We need the link between the elbow housing and the wrist's roll reducer of a 165 kg handling robot, 300 a year. Datum is the housing's front face, z forward along the axis.

- Housing: 212 H7 bore, free for 31 mm behind the face but for a 78 mm gear hub, which steps down to 70 at z = -4 and runs on through the oil seal to the rear bearing; 16 M10 threads on 232 mm; a 6 mm dowel at 116 mm radius, level with the axis on the right looking forward, midway between two of them.
- Reducer: 250 mm flange at z = 789, 12 M10 threads on 224 mm, 196 h6 spigot reaching back 9 mm, and a carrier reaching back 10.
- Setting gauge for the roll's zero: a 6 mm pin from above at z = 775, entering 125 mm over the axis and 6 mm deep.
- Inside, a 60 mm shaft turns in two 55 × 90 × 18 bearings, at z = 16 to 34 (fixed) and 743 to 761 (free to slide). A 70 × 90 × 10 oil seal sits at z = 3 to 13.

Peak bending is 12.3 kN m at z = -140 and falls evenly to zero at z = 1,783. The elbow motor carries this link's weight. Users clamp hoses on top. Dust and splash, IP54.

The elbow motor lifts this link, so weight counts, and the bending is modest for its diameter. I choose aluminium A356, sand cast over one long core, with both ends turned.

The tube tapers from about 204 to 154 mm outside, with a wall of about 15. At the narrowest place, z = 610, the moment is 7.5 kN m on a section modulus of 208 cm³: 36 MPa.

The rear flange is 260 mm across and 18 thick, with a 10 mm spigot and an O-ring groove. The front flange is 28 thick. Behind both, the body is turned down to 210 and 202 mm, so 20 mm washers lie flat under the M10 heads.

The rear bearing sits between a shoulder and a circlip groove. The front seat is 0.02 mm over the bearing's size, so that ring can slide as the warm aluminium outgrows the steel shaft. Two cast pads on top, each with two M8 threads, take hose clamps.

CAD program (build123d, mm):

```python
"""Forearm. z runs forward from the elbow axis, so the housing's front face, the brief's datum, lies at z = 140; y is up. J4 is the wrist's roll reducer."""

import math
from functools import cache
from typing import NamedTuple
from build123d import *

FOREARM_LENGTH = 1250  # elbow to wrist centre
X, Y, Z = Vector(1, 0, 0), Vector(0, 1, 0), Vector(0, 0, 1)
PITCH = {3: 0.5, 4: 0.7, 5: 0.8, 6: 1, 8: 1.25, 10: 1.5, 12: 1.75, 16: 2, 18: 1.5, 20: 2.5, 22: 1.5}
CLEARANCE = {3: 3.4, 4: 4.5, 5: 5.5, 6: 6.6, 8: 9, 10: 11, 12: 13.5, 16: 17.5, 20: 22}
PILOT_PLAY = 0.04  # off a large spigot, h6 in H7
TIGHT = 0.02  # off a bore that grips its bearing, and over one that lets it slide


def side(normal, x=0, y=0, z=0):
    """The plane through a point that looks along a main axis."""
    return Plane((x, y, z), x_dir=Y if normal.X else X, z_dir=normal)


def polar(r, angle):
    return r * math.cos(math.radians(angle)), r * math.sin(math.radians(angle))


def ring(pcd, count, start=None):
    """A bolt circle; it straddles the axes unless it has a start."""
    return [polar(pcd / 2, (180 / count if start is None else start) + 360 * k / count) for k in range(count)]


def clusters(pcd, each, step):
    """Three groups of holes, between the crankshafts of a cycloidal reducer."""
    return [polar(pcd / 2, 120 * k + step * (j - (each - 1) / 2)) for k in range(3) for j in range(each)]


def corners(u, v):
    return [(u, v), (-u, v), (-u, -v), (u, -v)]


POINT, JIG_POINT = (math.tan(math.radians(angle)) for angle in (20, 31))  # height of a drill's point over its radius: carbide, and the twist drill of the gauge hole


class Seat(NamedTuple):
    """A round machined face or bore. The plane is its floor; it starts from a cored hole, or from a round that is left standing, and may have a lead-in at its mouth."""
    plane: Plane
    d: float
    height: float
    hole: float = 0
    mouth: float = 0


class Flat(NamedTuple):
    """A milled rectangle with round corners. The plane is its floor."""
    plane: Plane
    length: float
    width: float
    height: float
    r: float = 11


class Track(NamedTuple):
    """A milled piece of a ring with round corners, to an angle on both sides of the x axis. The plane is its floor."""
    plane: Plane
    inner: float
    outer: float
    angle: float
    height: float
    r: float = 10


class Holes(NamedTuple):
    """Holes that are drilled, tapped, reamed, or reamed to their floor for a gauge, down from the plane; spot is (d, height) of a counterbore whose floor is the plane."""
    plane: Plane
    points: list
    d: float
    depth: float
    kind: str = "drill"
    spot: tuple = ()
    over: float = 0  # metal that stands above the plane
    point: float = POINT

    @property
    def drill(self):
        return {"tap": round((self.d - PITCH.get(self.d, 0)) * 10 + 0.01) / 10, "ream": self.d - 0.2}.get(self.kind, self.d)

    @property
    def drilled(self):
        return self.depth + {"tap": math.ceil(2.5 * PITCH.get(self.d, 0)), "ream": 2}.get(self.kind, 0)


LEAD = 0.8  # lead-in of seats


class Circlip(NamedTuple):
    """A retaining ring for a bore, DIN 472, and its groove."""
    bore: float
    thickness: float
    groove: float
    groove_width: float
    lug: float
    back: float


LARGE_CLIP = Circlip(90, 3, 93.5, 3.15, 8.6, 7.6)


def section_of(points):
    """(d, z) or (d, z, chamfer) corners as (r, z) points."""
    out = []
    for before, corner, after in zip(points[-1:] + points[:-1], points, points[1:] + points[:1]):
        here = Vector(corner[0] / 2, corner[1])
        if len(corner) == 2:
            out.append((here.X, here.Y))
            continue
        for other in (before, after):
            cut = here + (Vector(other[0] / 2, other[1]) - here).normalized() * corner[2]
            out.append((cut.X, cut.Y))
    return out


def spun(points, plane=Plane.XY, mode=Mode.ADD):
    """Revolves a section about the plane's normal."""
    with BuildSketch(Plane(plane.origin, x_dir=plane.x_dir, z_dir=-plane.y_dir)) as cut:
        Polygon(*section_of(points), align=None)
    return revolve(cut.sketch, Axis(plane.origin, plane.z_dir), mode=mode)


def outline(plane, points, r=0):
    """A polygon with round corners."""
    area = sum(a[0] * b[1] - a[1] * b[0] for a, b in zip(points, points[1:] + points[:1]))
    with BuildSketch(plane) as shape:
        Polygon(*(points if area > 0 else points[::-1]), align=None)
        if r:
            fillet(shape.vertices(), r)
    return shape.sketch


def panel(plane, length, width, r=0, at=(0, 0)):
    return outline(plane, [(at[0] + u, at[1] + v) for u, v in corners(length / 2, width / 2)], r)


def slot(plane, length, width, angle=0):
    with BuildSketch(plane) as shape:
        SlotOverall(length, width, rotation=angle)
    return shape.sketch


def sector(plane, inner, outer, angle, r=0):
    """A piece of a ring, to an angle on both sides of the x axis, with round corners."""
    with BuildSketch(plane) as shape:
        with BuildLine():
            ThreePointArc(polar(outer, -angle), (outer, 0), polar(outer, angle))
            Line(polar(outer, angle), polar(inner, angle))
            ThreePointArc(polar(inner, angle), (inner, 0), polar(inner, -angle))
            Line(polar(inner, -angle), polar(outer, -angle))
        make_face()
        if r:
            fillet(shape.vertices(), r)
    return shape.sketch


def spots(plane, points):
    return [Location(plane) * Pos(u, v) for u, v in points]


def cutter(feature):
    """What a machined feature takes away."""
    with BuildPart() as tool:
        if isinstance(feature, Flat):
            size = Plane.XY, feature.length, feature.width
            extrude(panel(*size, feature.r) if feature.width > 2 * feature.r else slot(*size), feature.height)
        elif isinstance(feature, Track):
            extrude(sector(Plane.XY, feature.inner, feature.outer, feature.angle, feature.r), feature.height)
        elif isinstance(feature, Seat):
            d, top, mouth = feature.d, feature.height, feature.mouth
            wall = [(d, mouth - LEAD), (d + 2 * LEAD + 0.4, mouth + 0.2), (d, mouth + 0.2)] if mouth else []
            spun([(feature.hole, 0), (d, 0), *wall, (d, top), (feature.hole, top)])
        else:
            d, drill, deep = feature.d, feature.drill, feature.drilled
            head = [(0, feature.spot[1]), (feature.spot[0], feature.spot[1]), (feature.spot[0], 0), (d, 0)] if feature.spot else [(0, feature.over), (d, feature.over)]
            step = [(d, -feature.depth), (drill, -feature.depth)] if drill < d else []
            spun([*head, *step, (drill, -deep), (0, -deep - drill / 2 * feature.point)])
    return tool.part


def machine(features):
    """Cuts the features from the part that is being built."""
    tools = [(cutter(f), spots(f.plane, getattr(f, "points", [(0, 0)])), isinstance(f, Holes)) for f in features]
    for holes in (False, True):
        if cuts := [place * tool for tool, places, drilled in tools if drilled == holes for place in places]:
            add(cuts, mode=Mode.SUBTRACT)


class Reducer(NamedTuple):
    ratio: float
    length: float
    carrier: float
    pilot: float
    flange_d: float
    flange: tuple  # from, to
    case_points: list
    case_screw: int
    out_points: list
    out_screw: int
    dowel: tuple  # d, place
    input_d: float
    seal_at: float  # of the O-ring on the pilot
    face_ring: float  # bore of the O-ring in the output face: inside the screws, or outside them where they pass through the carrier


REDUCERS = {
    1: Reducer(35.61, 101, 330, 380, 440, (25, 75), ring(410, 16), 12, ring(275, 12), 16, (10, (137.5, 0)), 136, 88, 236),
    2: Reducer(201, 170, 290, 345, 395, (54, 110), ring(370, 16), 12, clusters(240, 4, 20), 16, (10, (-120, 0)), 56, 125, 200),
    3: Reducer(192.75, 131, 232, 276, 321, (35, 74), ring(297, 16), 10, clusters(170, 4, 22), 16, (10, (-85, 0)), 56, 88, 136),
    4: Reducer(45, 96, 176, 196, 250, (5, 86), ring(224, 12), 10, ring(150, 12), 10, (6, (75, 0)), 76, 91, 164),
    5: Reducer(59, 80, 150, 182, 221, (32, 74), ring(201, 12), 8, clusters(124, 3, 22), 10, (6, polar(62, 60)), 36, 22, 138),
    6: Reducer(53, 62, 124, 150, 183, (16, 41), ring(167, 12), 8, ring(100, 12), 8, (6, (50, 0)), 36, 50, 70),
}
J1, J2, J3, J4, J5, J6 = REDUCERS.values()
CORD = 3  # of the O-rings


class SplineSize(NamedTuple):
    """A side-fitting involute spline: its length in the socket, and the neck behind it in which the hob runs out."""
    module: float
    count: int
    length: float
    neck: float

    @property
    def major(self):
        return round(self.module * (self.count + 2) - 0.4, 1)

    @property
    def minor(self):
        """The bore of the socket."""
        return round(self.module * (self.count - 1.4), 1)

    @property
    def neck_d(self):
        return round(self.module * (self.count - 2.5) - 0.2, 1)


J4_SPLINE = SplineSize(1.5, 34, 22, 16)
FLOAT = 3  # room behind the sliding front bearing
ZERO_HOLE = (6, 6)  # d and depth


def zero_hole(plane):
    """One of a pair of reamed holes, on the two links of an axis. At the axis' zero they are parallel, and take a setting gauge with two pins."""
    return Holes(plane, [(0, 0)], *ZERO_HOLE, "gauge", over=2, point=JIG_POINT)


GEAR_CASE_FRONT = 140
FOREARM_PILOT, FOREARM_POINTS, FOREARM_DOWEL = 212, ring(232, 16), (-116, 0)
J4_OUTPUT = -235  # from the wrist centre
FOREARM_FRONT = FOREARM_LENGTH + J4_OUTPUT - J4.flange[1]
FOREARM_FLANGE, FOREARM_WALL = 260, 15
REAR_FLANGE, FRONT_FLANGE = GEAR_CASE_FRONT + 18, FOREARM_FRONT - 28  # the faces under the washers
FOREARM_ROWS = [(204, REAR_FLANGE - 4), (203, 280), (182, 450), (163, 610), (154, 750), (160, 830), (194, FRONT_FLANGE + 4)]  # d, z
FOREARM_PADS, PAD_TOP = [300, 390], 110
SHAFT_BEARING, SHAFT_BEARING_AT = (55, 90, 18), 156  # 6011
J4_SOCKET = FOREARM_LENGTH + J4_OUTPUT - J4.length
FRONT_BEARING_AT = J4_SOCKET - J4_SPLINE.neck - SHAFT_BEARING[2] - 2  # a second 6011, free to slide, centres the shaft's front end
SPIGOT_END, FOREARM_BORE = GEAR_CASE_FRONT - 10, 80
SPIGOT_GROOVE = (FOREARM_PILOT - 1.6 * CORD, SPIGOT_END + 3, SPIGOT_END + 7)  # for an O-ring
FOREARM_TURNING = [
    Seat(side(-Z, z=SPIGOT_END), FOREARM_PILOT + 20, 8, FOREARM_BORE - 6),
    Seat(side(-Z, z=GEAR_CASE_FRONT), FOREARM_FLANGE + 4, 11, FOREARM_PILOT - PILOT_PLAY),
    Seat(side(-Z, z=SHAFT_BEARING_AT + SHAFT_BEARING[2]), SHAFT_BEARING[1] - TIGHT, 45, FOREARM_BORE - 6, SHAFT_BEARING_AT + SHAFT_BEARING[2] - SPIGOT_END),
    Seat(side(Z, z=REAR_FLANGE), FOREARM_FLANGE + 4, 6, 210),
    Seat(side(Z, z=FOREARM_FRONT), J4.flange_d + 4, 8, FOREARM_BORE - 6),
    Seat(side(Z, z=FOREARM_FRONT - 12), J4.pilot, 13, FOREARM_BORE - 6, 12),
    Seat(side(-Z, z=FRONT_FLANGE), J4.flange_d + 4, 6, 202),
    Seat(side(-Z, z=SHAFT_BEARING_AT), LARGE_CLIP.groove, LARGE_CLIP.groove_width, FOREARM_BORE),
    Seat(side(Z, z=FRONT_BEARING_AT - FLOAT), SHAFT_BEARING[1] + TIGHT, 42, FOREARM_BORE - 6, FOREARM_FRONT - 12 - FRONT_BEARING_AT + FLOAT),
    Seat(side(Z, z=SPIGOT_GROOVE[1]), FOREARM_PILOT + 2, SPIGOT_GROOVE[2] - SPIGOT_GROOVE[1], SPIGOT_GROOVE[0]),
]
FOREARM_WORK = [
    Holes(side(-Z, z=GEAR_CASE_FRONT), FOREARM_POINTS, CLEARANCE[10], REAR_FLANGE - GEAR_CASE_FRONT + 1),
    Holes(side(-Z, z=GEAR_CASE_FRONT), [FOREARM_DOWEL], 6.1, 12),
    Holes(side(Z, z=FOREARM_FRONT), J4.case_points, CLEARANCE[J4.case_screw], FOREARM_FRONT - FRONT_FLANGE + 1),
    *[Holes(side(Y, y=PAD_TOP, z=z), [(-14, 0), (14, 0)], 8, 11, "tap") for z in FOREARM_PADS],
    zero_hole(side(Y, y=J4.flange_d / 2, z=FOREARM_FRONT - 14)),
]


def flowing(rows):
    """A round body about Z whose outline is a spline through rows of (d, z)."""
    with BuildSketch(Plane.XZ) as cut:
        with BuildLine():
            Spline(*[(d / 2, z) for d, z in rows])
            Polyline((rows[-1][0] / 2, rows[-1][1]), (0, rows[-1][1]), (0, rows[0][1]), (rows[0][0] / 2, rows[0][1]))
        make_face()
    return revolve(cut.sketch, Axis.Z)


@cache
def forearm_outside():
    with BuildPart() as forearm:
        flowing(FOREARM_ROWS)
        spun([(0, SPIGOT_END - 7), (FOREARM_PILOT + 8, SPIGOT_END - 3), (FOREARM_PILOT + 12, GEAR_CASE_FRONT - 5), (FOREARM_FLANGE, GEAR_CASE_FRONT - 3), (FOREARM_FLANGE, REAR_FLANGE + 2), (210, REAR_FLANGE + 4), (196, REAR_FLANGE + 20), (0, REAR_FLANGE + 20)])
        spun([(0, FRONT_FLANGE - 24), (170, FRONT_FLANGE - 24), (202, FRONT_FLANGE - 4), (J4.flange_d, FRONT_FLANGE - 2), (J4.flange_d, FOREARM_FRONT + 3), (0, FOREARM_FRONT + 7)])
        for z in FOREARM_PADS:
            extrude(panel(side(Y, y=78, z=z), 60, 36, 14), PAD_TOP - 78, taper=5)
    return forearm.part


@cache
def forearm_room():
    """The cored room for the shaft."""
    seat = SHAFT_BEARING_AT + SHAFT_BEARING[2]
    with BuildPart() as room:
        flowing([(d - 2 * FOREARM_WALL, z) for d, z in [(190, seat + 24), *FOREARM_ROWS[1:-1], (166, FRONT_BEARING_AT - 26)]])
        spun([(0, SPIGOT_END - 8), (FOREARM_BORE, SPIGOT_END - 8), (FOREARM_BORE, seat + 8), (140, seat + 12), (160, seat + 24), (0, seat + 24)])
        spun([(0, FRONT_BEARING_AT - 26), (136, FRONT_BEARING_AT - 26), (120, FRONT_BEARING_AT - 12), (FOREARM_BORE, FRONT_BEARING_AT - 9), (FOREARM_BORE, FOREARM_FRONT + 8), (0, FOREARM_FRONT + 8)])
    return room.part


with BuildPart() as forearm:
    add(forearm_outside())
    add(forearm_room(), mode=Mode.SUBTRACT)
    machine(FOREARM_TURNING + FOREARM_WORK)

result = forearm.part
```
